This housing carries the wheel bearings of an indoor delivery robot, so that no wheel load reaches the gearbox. Distances run outboard from the arm's outer face.

- The arm has a 50 mm bore, opened to 50.5 over its first 3.5 mm.
- Four M5 screws on a 70 circle pass through housing and arm into the gearbox.
- Two 6004 bearings (20 × 42 × 12), 8 apart, the inner one starting at the arm's face.
- A 25 × 42 × 6 shaft seal outside them, against hair and mop water.
- A 26 mm shaft socket turns inside the arm's bore.
- The wheel's web starts at 43; its dish is 120 inside.
- Wheel load 600 N at a sill, acting at 30.
- 48 a year.

Both bearings and the seal are 42 mm outside, so one straight bore takes all three and is finished in one chucking. That keeps the two bearings in line. The part is turned from 6061 bar.

A lip with a 36 mm hole stops the inner bearing and leaves 5 mm round the shaft socket. The bearings and their gap fill 32 mm, where a groove takes a standard circlip. The seal follows, and the body ends at 41, which leaves 2 mm to the turning wheel.

The spigot is 10 long because the arm's first 3.5 mm doesn't guide it. The 82 mm flange gives the screw heads a full seat.

The load acts 4 mm beyond the outer bearing's middle, which carries 600 × 24/20 = 720 N. The body is 52 across, a 5 mm wall round the bearings and 3.75 at the groove.

CAD program (OpenSCAD, mm):

```openscad
// Bearing housing.

$fn = 192;
eps = 0.01;

CLEAR = 5.5; // M5
GEAR_PILOT = 50;
GEAR_PCD = 70;
BEARING_D = 42;
BEARING_W = 12;
BEARING_GAP = 8;
BEARING_PAIR = 2 * BEARING_W + BEARING_GAP;
HOUSING_D = 52;
HOUSING_L = 41;
HOUSING_FLANGE = 82;
HOUSING_FLANGE_T = 6;
HOUSING_SPIGOT = 10;
HOUSING_LIP = 36;
CIRCLIP_GROOVE = 44.5;
CIRCLIP_SLOT = 1.85;

pilot = (GEAR_PILOT - 0.03) / 2;
flange = HOUSING_FLANGE / 2;
body = HOUSING_D / 2;
seat = BEARING_D / 2;
lip = HOUSING_LIP / 2;

// A turned body from its (radius, z) outline.
module spin(points) {
    rotate_extrude() polygon(points);
}

module housing() {
    difference() {
        spin([
            [lip, -HOUSING_SPIGOT],
            [pilot - 0.5, -HOUSING_SPIGOT],
            [pilot, 0.5 - HOUSING_SPIGOT],
            [pilot, 0],
            [flange, 0],
            [flange, HOUSING_FLANGE_T],
            [body, HOUSING_FLANGE_T],
            [body, HOUSING_L - 0.5],
            [body - 0.5, HOUSING_L],
            [seat + 0.5, HOUSING_L],
            [seat, HOUSING_L - 1],
            [seat, 0],
            [lip, 0]
        ]);

        // Circlip groove
        translate([0, 0, BEARING_PAIR])
            cylinder(d = CIRCLIP_GROOVE, h = CIRCLIP_SLOT);

        // Flange screw holes
        for (a = [45 : 90 : 315])
            rotate([0, 0, a])
                translate([GEAR_PCD / 2, 0, -eps])
                    cylinder(d = CLEAR, h = HOUSING_FLANGE_T + 2 * eps);
    }
}

housing();
```
